Under a toy quadcopter, a box with 0.8 mm walls holds a 6.2 g cell and needs a closure that one finger opens without tools, though foam presses on it with about 1 N and the cell knocks on it in 1 m falls. With z up from the floor and y toward the tail, the opening lies at z = 4.4, 20.8 mm wide from y = -16.7 to 7.5 and tapering to 13.1 mm at y = 17.5; nothing may hang below it, and the cell's stops inside reach down to z = 5.7 in front and to z = 8.7 at the sides and behind. The front wall has a 5 mm wide window with its sill at z = 6; the rear wall has a 7.5 mm window whose sill, at z = 12.4, falls outward at 12 degrees, and a 10.4 mm notch from the bottom edge up to z = 10.8, where two 1 mm leads leave at x = ±4.4. Yearly need: 200,000.

Polypropylene stands repeated bending, and it is injection moulded here. A 1 mm plate fills the opening with 0.2 mm of play all round, and 0.4 mm behind the tongue. A hook 4.6 mm wide rests on the front sill.

Behind, a tongue 7 mm wide and 0.8 mm thick rises 7 mm to its catch, which bites 0.6 mm. Snapping in strains it 1.5 x 0.8 x 0.6 / 7² = 1.5 %. Its seat has the sill's 12 degree rake, so a load on the door draws the catch further in. The tongue leaves room for a lead on each side.

The button stands 0.8 mm out of the rear wall through the notch. I expect it to need about 3 N, still to be tested. It sits in a gap in the catch, so it needs no slide of its own. The mould must also open straight under the catch: a plate edge that ran on at y = 17.3 would stand 0.17 mm out past the tongue's root and trap the steel there. So that edge stands back 0.2 mm, at y = 17.1, over 7.4 mm: the tongue's 7 mm and 0.2 mm on each side, which lets the steel taper. Side ribs 3 mm high run back to the tongue and keep the plate from bowing under the cell. Two slots let air through.

The model, in CadQuery:

```python
"""Battery door. Closes the battery box from below: a hook in front, and behind a latch whose button stands out of the wall"""

import math
import cadquery as cq

DRAFT = 0.6
SLOPE = math.tan(math.radians(DRAFT))
WALL = 0.8
PLAY = 0.2
BOX_Z, BOX_X, BOX_FRONT, BOX_KNEE = 4.4, 11.2, -17.5, 7.6
BOX_REAR, BOX_REAR_X = 18.3, 7.1
DOOR_T = 1
DOOR_RIB_H = 3
HOOK_W, FRONT_SILL = 4.6, 6
LATCH_W, LATCH_BITE, REAR_SILL, LATCH_TOP = 7, 0.6, 12.4, 14.8
LATCH_RAKE = 12  # a load on the door draws the latch in
LATCH_RELIEF = 0.2  # the plate's edge stands back that far behind the latch, and that far past its sides
BUTTON_W, BUTTON_Z, BUTTON_PROUD = 3, (8.9, 10.3), 0.8
DOOR_VENT_X, DOOR_VENT = 8, (14, 1)
PAD_Y = -1
DOOR_FRONT, DOOR_REAR = BOX_FRONT + WALL + PLAY, BOX_REAR - WALL - PLAY
DOOR_TOP = BOX_Z + DOOR_T


def both(*points):
    """The points and their mirror images across the centre line."""
    return [(side * p[0], *p[1:]) for p in points for side in (1, -1)]


def symmetric(half):
    """A closed outline from its right half."""
    return [*half, *[(-x, y) for x, y in reversed(half)]]


def box(x0, x1, y0, y1, z0, z1):
    return cq.Workplane("XY", origin=(x0, y0, z0)).box(x1 - x0, y1 - y0, z1 - z0, centered=False)


def box_outline(inset):
    """The battery box in plan, that far inside its foot."""
    half = [(BOX_X, BOX_FRONT), (BOX_X, BOX_KNEE), (BOX_REAR_X, BOX_REAR)]
    return cq.Workplane("XY").polyline(symmetric(half)).close().offset2D(-inset, "intersection").val()


front, rear = DOOR_FRONT, DOOR_REAR
lean = SLOPE * (REAR_SILL - BOX_Z)

plate = (
    cq.Workplane("XY", origin=(0, 0, BOX_Z))
    .placeSketch(cq.Sketch().face(box_outline(WALL + PLAY)))
    .extrude(DOOR_T)
    .edges("|Z")
    .fillet(0.6)
)
# Lets the steel under the catch and button draw straight down
plate = plate.cut(
    box(-LATCH_W / 2 - LATCH_RELIEF, LATCH_W / 2 + LATCH_RELIEF, rear - LATCH_RELIEF, rear + 1, BOX_Z, DOOR_TOP)
)
vents = (
    cq.Workplane("XY", origin=(0, 0, BOX_Z))
    .pushPoints(both((DOOR_VENT_X, PAD_Y)))
    .slot2D(*DOOR_VENT, 90)
    .extrude(DOOR_T)
)
plate = plate.cut(vents)

# Side ribs run right back to the latch, so that the cell's weight can't bow the door and tip the latch out
rib_plan = (
    cq.Sketch()
    .face(box_outline(WALL + PLAY + 0.05))
    .face(box_outline(2 * WALL + PLAY + 0.05), mode="s")
    .push([(0, (front + rear) / 2)])
    .rect(2 * BOX_X, rear - front - 2 * 0.9, mode="i")
    .reset()
)
ribs = cq.Workplane("XY", origin=(0, 0, DOOR_TOP)).placeSketch(rib_plan).extrude(DOOR_RIB_H, taper=DRAFT)

nose, seat = BOX_FRONT + 0.05, FRONT_SILL
hook = (
    cq.Workplane("YZ")
    .polyline([
        (front, DOOR_TOP),
        (front + WALL, DOOR_TOP),
        (front + WALL, seat + WALL),
        (nose, seat + WALL),
        (nose, seat + 0.2),
        (nose + 0.3, seat),
        (front, seat),
    ])
    .close()
    .extrude(HOOK_W / 2, both=True)
)

root, neck = rear - 2 * lean, rear - lean
tip = neck + PLAY + LATCH_BITE
seat = lambda y: REAR_SILL - (y - BOX_REAR + WALL) * math.tan(math.radians(LATCH_RAKE))
latch = (
    cq.Workplane("YZ")
    .polyline([
        (root - WALL, DOOR_TOP),
        (root, DOOR_TOP),
        (neck, seat(neck)),
        (tip, seat(tip)),
        (tip, seat(tip) + 0.4),
        (neck - WALL + 0.3, LATCH_TOP),
        (neck - WALL + 0.02, LATCH_TOP),
    ])
    .close()
    .extrude(LATCH_W / 2, both=True)
)

# 3 N on the button frees the latch. It stands in a gap of the barb, so that the mould needs no slide for it
face, (low, high) = BOX_REAR + BUTTON_PROUD, BUTTON_Z
gap = (
    cq.Workplane("YZ")
    .polyline([(root, high), (face, high), (face, LATCH_TOP), (root - 0.05, LATCH_TOP)])
    .close()
    .extrude(BUTTON_W / 2, both=True)
)
button = box(-BUTTON_W / 2, BUTTON_W / 2, root - WALL / 2, face, low, high)

door = plate.union(ribs).union(hook).union(latch.cut(gap).union(button))
door = (
    door.edges("|X")
    .filter(lambda edge: abs(edge.Center().z - DOOR_TOP) < 0.01)
    .filter(lambda edge: min(abs(edge.Center().y - y) for y in (front + WALL, root - WALL)) < 0.01)
    .fillet(WALL / 2)
)

result = door
```
